A welding torch carries a camera that finds the seam ahead of the arc. This part holds the camera beside the torch's neck. X runs along the neck toward the tip, Y from the neck toward the camera, and the origin is on the neck's axis.

- A clamp on the neck offers a flat face at Y = 16.5 mm, 56 mm wide and 30 mm long, with two M6 screws at X = 0, 17 mm to either side.
- The camera's seat is centred at X = 111.4, Y = 145.3 mm. The camera sits on the side toward the neck. Its view leans 29.7° from X toward the neck and is turned 12° sideways in the plane of the seat, toward +Z (X, Y and Z are right-handed).
- The camera weighs 0.65 kg. It has two M5 threads 30 mm apart, square to its view, and a plug that ends 38 mm behind the seat's centre.
- Accelerations reach 50 m/s², and every gram counts against the arm's payload.
- 50 a year.

Clamp face and camera seat lie in two planes joined by an arm, which is one strip with two bends. I take aluminium 5052-H32, 6 mm thick and 56 mm wide like the clamp. It bends to a 9 mm inside radius and weighs about 0.25 kg, where steel of the same size would weigh three times that.

At 50 m/s² the camera bends the strip with 0.65 × 50 × 0.17 = 5.5 N·m. Across the two screw holes that is 22 MPa. Stiffness matters more: taken as a straight cantilever of 170 mm, the strip sags 6.4 × 170³ / (3 × 70,000 × 1,008) = 0.15 mm under the camera, which is small for finding a seam.

The seat lies 67 mm from the corner of the second bend, so the plug behind the camera stays clear of the middle leg.

The strip is laser-cut and bent. The camera's two holes are drilled only afterwards, turned by 12°, so they set the sideways aim. Black anodising keeps arc light from reflecting into the lens.

The model, in build123d:

```python
"""Camera bracket. The clamp's screws lie at x = 130 here, and the camera toward -y: the brief's X, Y and Z are x - 130, -y and -z."""

import math
from collections import namedtuple
from build123d import *

Metric = namedtuple("Metric", "pitch hole head sink key")
Screws = namedtuple("Screws", "points m length grip")  # grip: from the joint face to the underside of the head
Bent = namedtuple("Bent", "plane line thickness radius width")  # line: the middle of the sheet, seen along its bends


def grid(xs, ys):
    return [(x, y) for x in xs for y in ys]


def facing(way, x=0, y=0, z=0):
    """The plane through a point that looks along an axis. Its own x is X, or Y where it looks along X."""
    normal = [(-1 if way[0] == "-" else 1) * (way[1] == axis) for axis in "XYZ"]
    return Plane((x, y, z), (0, 1, 0) if way[1] == "X" else (1, 0, 0), tuple(normal))


def level(z):
    return facing("+Z", z=z)


METRIC = {3: Metric(0.5, 3.4, 5.5, 6.2, 2.5), 4: Metric(0.7, 4.5, 7, 7.8, 3), 5: Metric(0.8, 5.5, 8.5, 9.5, 4), 6: Metric(1, 6.6, 10, 11, 5),
          8: Metric(1.25, 9, 13, 14.5, 6), 10: Metric(1.5, 11, 16, 17.5, 8), 12: Metric(1.75, 13.5, 18, 19.5, 10), 16: Metric(2, 18, 24, 26, 14),
          20: Metric(2.5, 22, 30, 33, 17), 24: Metric(3, 26, 36, 40, 19)}
CLAMP_AT, CLAMP_SIZE, CLAMP_GAP, CAMERA_T = 130, (56, 16, 30), 0.5, 6
CLAMP_SCREWS, CAMERA_SCREWS = Screws(grid([0], (-17, 17)), 6, 35, CLAMP_GAP + CLAMP_SIZE[1] + CAMERA_T), Screws(grid([0], (-15, 15)), 5, 16, CAMERA_T)
CAMERA_YAW = 12
CAMERA_BRACKET = Bent(level(-28), grid((110, 160), [CAMERA_T / 2 - CLAMP_SCREWS.grip]) + [(185, -181), (255, -141)], CAMERA_T, 9, 56)


def arcs(circles, inset=0):
    """The corners (start, middle, end, radius) of a band laid anticlockwise round circles (x, y, r). A negative r is a hollow corner."""
    rings = [(Vector(c[0], c[1]), (c[2] if len(c) > 2 else 0) - inset) for c in circles]
    leave = [math.atan2((b - a).Y, (b - a).X) - math.acos((p - q) / (b - a).length) for (a, p), (b, q) in zip(rings, rings[1:] + rings[:1])]
    corners = []
    for k, (centre, r) in enumerate(rings):
        sweep = (leave[k] - leave[k - 1]) % math.tau - (math.tau if r < 0 else 0)
        corners.append((*(centre + Vector(math.cos(leave[k - 1] + sweep * f), math.sin(leave[k - 1] + sweep * f)) * r for f in (0, 0.5, 1)), r))
    return corners


def outline(circles, inset=0):
    corners = arcs(circles, inset)
    edges = []
    for (start, middle, end, r), following in zip(corners, corners[1:] + corners[:1]):
        if r:
            edges.append(Edge.make_three_point_arc(start, middle, end))
        edges.append(Edge.make_line(end, following[0]))
    return Face(Wire(edges))


def slab(circles, plane, thickness, mode=Mode.ADD, inset=0):
    extrude(plane * outline(circles, inset), thickness, dir=plane.z_dir, mode=mode)


def rod(d, z0, z1, plane=Plane.XY, points=((0, 0),), mode=Mode.ADD):
    with Locations(*[plane.location * Pos(x, y, (z0 + z1) / 2) for x, y in points]):
        Cylinder(d / 2, abs(z1 - z0), mode=mode)


def clear(plane, screws, sink=0):
    """Clearance holes above the joint face, with counterbores of that depth."""
    size = METRIC[screws.m]
    rod(size.hole, 0, screws.grip, plane, screws.points, Mode.SUBTRACT)
    if sink:
        rod(size.sink, screws.grip, screws.grip + sink, plane, screws.points, Mode.SUBTRACT)


def bent(sheet):
    """Sheet that follows a line, with the same inside radius at every bend."""
    points, half = [Vector(*p) for p in sheet.line], sheet.thickness / 2
    lefts = [Vector(0, 0, 1).cross(b - a).normalized() for a, b in zip(points, points[1:])]
    right, left = [(*tuple(points[0] - lefts[0] * half)[:2], 0)], [(*tuple(points[0] + lefts[0] * half)[:2], 0)]
    for corner, a, b in zip(points[1:], lefts, lefts[1:]):
        turn = math.copysign(sheet.radius + half, a.cross(b).Z)
        centre = corner + (a + b) * (turn / (1 + a.dot(b)))
        right.append((centre.X, centre.Y, half + turn))
        left.append((centre.X, centre.Y, half - turn))
    ends = [(*tuple(points[-1] + lefts[-1] * h)[:2], 0) for h in (-half, half)]
    slab(right + ends + left[::-1], sheet.plane, sheet.width)


def camera_seat():
    """The camera's face on the last leg of its bracket; z looks into the camera."""
    a, b = (Vector(*p) for p in CAMERA_BRACKET.line[-2:])
    along = (b - a).normalized()
    normal = Vector(0, 0, 1).cross(along)
    return Plane(Plane(b - along * 14 + normal * (CAMERA_BRACKET.thickness / 2), along, normal).location * Rot(0, 0, CAMERA_YAW))


with BuildPart() as bracket:
    bent(CAMERA_BRACKET)
    clear(facing("-Y", CLAMP_AT), CLAMP_SCREWS)
    clear(camera_seat().offset(-CAMERA_SCREWS.grip), CAMERA_SCREWS)

result = bracket.part
```
